Crews remove this pivot with a screwdriver to take the top track off a pipe crawler. It passes through a beam with a bush of 14 mm bore and 24 mm length, behind a recess 25 mm across and 4 mm deep, and screws into an M10 thread, 22.4 mm long, in an aluminium mount. Between beam and mount a disc spring must be held at 1.1 mm so that its friction steadies the track, which rocks 8° either way. The pin carries up to 940 N across its axis, centred in the bush. It works in water and grit, and 20 are needed a year.

The spring's height must not depend on how hard a crew tightens, so this is a shoulder screw. Its 25.1 mm shoulder, 24 for the bush and 1.1 for the spring, seats on the mount. It is turned from 303, which resists water and cuts freely.

The journal is 13.94 mm, for 0.06 mm of play, and sees 940 / (14 x 24) = 2.8 MPa. The head, 24 mm across and 4 mm high, fills the recess flush and has a 2.5 mm slot.

The load's lever to the mount is 13 mm, so 12 N m acts at the shoulder. The 7.8 mm neck alone would see over 260 MPa, too much for annealed 303. About 5 kN of preload keeps the shoulder's face closed and relieves the neck, so the pin needs about 10 N m, from a wrench on the screwdriver.

The model, in FreeCAD:

```python
"""Pivot pin."""

import FreeCAD as App
import Part
from FreeCAD import Vector

PLAY = 0.06
BEAM_HALF = 14
DISC_SPRING_H = 1.1


def turned(profile):
    """Revolves (radius, z) points about Z."""
    points = [Vector(x, 0, z) for x, z in profile]
    face = Part.Face(Part.makePolygon(points + points[:1]))
    return face.revolve(Vector(0, 0, 0), Vector(0, 0, 1), 360)


PIVOT_L, PIVOT_THREAD = 2 * BEAM_HALF - 4 + DISC_SPRING_H, 16


def make_pivot_pin():
    """A slotted shoulder screw; z = 0 is its shoulder, with the thread below."""
    r = (14 - PLAY) / 2
    pin = turned([(0, -PIVOT_THREAD), (4, -PIVOT_THREAD), (5, 1 - PIVOT_THREAD), (5, -3), (3.9, -3), (3.9, 0), (r - 0.4, 0), (r, 0.4),
                  (r, PIVOT_L), (12, PIVOT_L), (12, PIVOT_L + 3.5), (11.5, PIVOT_L + 4), (0, PIVOT_L + 4)])
    slot = Part.makeBox(26, 2.5, 3, Vector(-13, -1.25, PIVOT_L + 2))
    return pin.cut(slot)


result = make_pivot_pin()
Part.show(result)
```
